A fairing closes the hub of a pusher propeller and smooths the air behind it. Heights are measured aft from the backplate's face, on the shaft's axis.

- Backplate: 42 mm across, with a spigot 38.7 mm across and 2 mm high.
- Yoke: a bar 14 mm wide and 9 mm high, which leaves the hub on both sides.
- Blade roots, 8 mm square, pivot 23.5 mm from the axis at height 4.5 mm, and fold aft by 92°.
- Hub nut: 13 mm across flats, up to height 17.4 mm.
- The hub's stem ends at 22 mm in an M3 thread, for a cap screw with a head of 5.5 mm.
- Up to 9,000 rpm, in full sun.
- Removable with one key, to reach the nut.
- 1,000 a year; it breaks in rough landings, so it should be cheap.

Full sun and a low price lead to ASA, injection moulded in a straight pull. The shell is 42 mm across and 42 mm long with a wall of 1.5 mm, light enough to disturb the balance little. Its curve continues the backplate's rim.

The open end slips over the spigot with 0.15 mm of play all round, which centres it. A hollow boss inside comes down to height 22 mm and rests on the stem, so the screw pulls against metal and not on the thin shell. The screw's head lies in a well that opens at the tip, on a floor 1.5 mm thick.

A notch runs across the open end, 15.4 mm wide and 15 mm high. It clears the yoke, and its extra height above the bar makes room for the blade roots as they fold. The notch's sides lean by 3° for release and still clear the yoke at its top.

CAD program (FreeCAD, mm):

```python
"""Spinner."""

import math
import FreeCAD as App
import Part
from FreeCAD import Vector

M3_CLEAR = 3.4
COLLET_TO = 99
YOKE_Z = 77
SPINNER_D = 42
YOKE_W = 14
SPINNER_L, SPINNER_WALL, NOTCH_H = 42, 1.5, 15


def peg(x, y, d, z0, z1, lean):
    """A drafted round pin, d across at z0."""
    h = z1 - z0
    return Part.makeCone(d / 2, d / 2 - h * math.tan(math.radians(lean)), h, Vector(x, y, z0))


def revolved(edges):
    face = Part.Face(Part.Wire(edges))
    return face.revolve(Vector(0, 0, 0), Vector(0, 0, 1), 360)


def corner_arc(a, b, centre, r):
    """The short arc from a to b round the given centre."""
    way = (a + b) * 0.5 - centre
    way.normalize()
    return Part.Arc(a, centre + way * r, b).toShape()


SPINNER_SEAT, SPINNER_TIP = COLLET_TO - YOKE_Z, 6.5


def spinner_notch():
    w = (YOKE_W + 1.4) / 2
    w_top = w - NOTCH_H * math.tan(math.radians(3))
    x = -SPINNER_D
    outline = Part.makePolygon([
        Vector(x, -w, 0), Vector(x, w, 0),
        Vector(x, w_top, NOTCH_H), Vector(x, -w_top, NOTCH_H),
        Vector(x, -w, 0),
    ])
    return Part.Face(outline).extrude(Vector(2 * SPINNER_D, 0, 0))


def spinner_room():
    """The inside of the cone, round the boss that stands on the collet."""
    r, top = SPINNER_D / 2, SPINNER_L - SPINNER_WALL
    round_r = 0.6
    wall_mid = Vector(r - 6, 0, 23.4)
    wall_end = Vector(r - SPINNER_WALL, 0, 0)

    # round corner between the top and the outer wall
    wall = Part.Arc(Vector(SPINNER_TIP - 0.4, 0, top), wall_mid, wall_end).toShape().Curve
    hub, wall_r = wall.Center, wall.Radius
    cz = top - round_r
    c_wall = Vector(hub.x + math.sqrt((wall_r - round_r) ** 2 - (cz - hub.z) ** 2), 0, cz)
    on_wall = hub + (c_wall - hub) * (wall_r / (wall_r - round_r))
    top_wall = Vector(c_wall.x, 0, top)

    # round corner between the top and the boss
    a = math.atan2(4.5 - 4.2, top - SPINNER_SEAT)
    c_boss = Vector(4.5 - round_r * math.tan(a) + round_r / math.cos(a), 0, cz)
    on_boss = c_boss + Vector(-math.cos(a), 0, math.sin(a)) * round_r
    top_boss = Vector(c_boss.x, 0, top)

    floor = Part.makePolygon([
        wall_end, Vector(0, 0, 0), Vector(0, 0, SPINNER_SEAT),
        Vector(4.2, 0, SPINNER_SEAT), on_boss,
    ])
    return revolved(
        [Part.Arc(on_wall, wall_mid, wall_end).toShape()]
        + floor.Edges
        + [
            corner_arc(on_boss, top_boss, c_boss, round_r),
            Part.LineSegment(top_boss, top_wall).toShape(),
            corner_arc(top_wall, on_wall, c_wall, round_r),
        ]
    )


def make_spinner():
    r = SPINNER_D / 2
    rim, tip = Vector(r, 0, 0), Vector(SPINNER_TIP, 0, SPINNER_L)
    side = Part.Arc(rim, Vector(r - 4.6, 0, 24), tip).toShape()
    rest = Part.makePolygon([tip, Vector(0, 0, SPINNER_L), Vector(0, 0, 0), rim])
    p = revolved([side] + rest.Edges)
    tip_edges = [e for e in p.Edges
                 if isinstance(e.Curve, Part.Circle) and e.CenterOfMass.z > SPINNER_L - 0.01]
    p = p.makeFillet(2, tip_edges)
    p = p.cut(spinner_room()).cut(spinner_notch())
    p = p.cut(peg(0, 0, 6, SPINNER_SEAT + SPINNER_WALL, SPINNER_L + 1, -1))
    p = p.cut(Part.makeCylinder(M3_CLEAR / 2, SPINNER_L))
    return p.removeSplitter()


result = make_spinner()
Part.show(result)
```
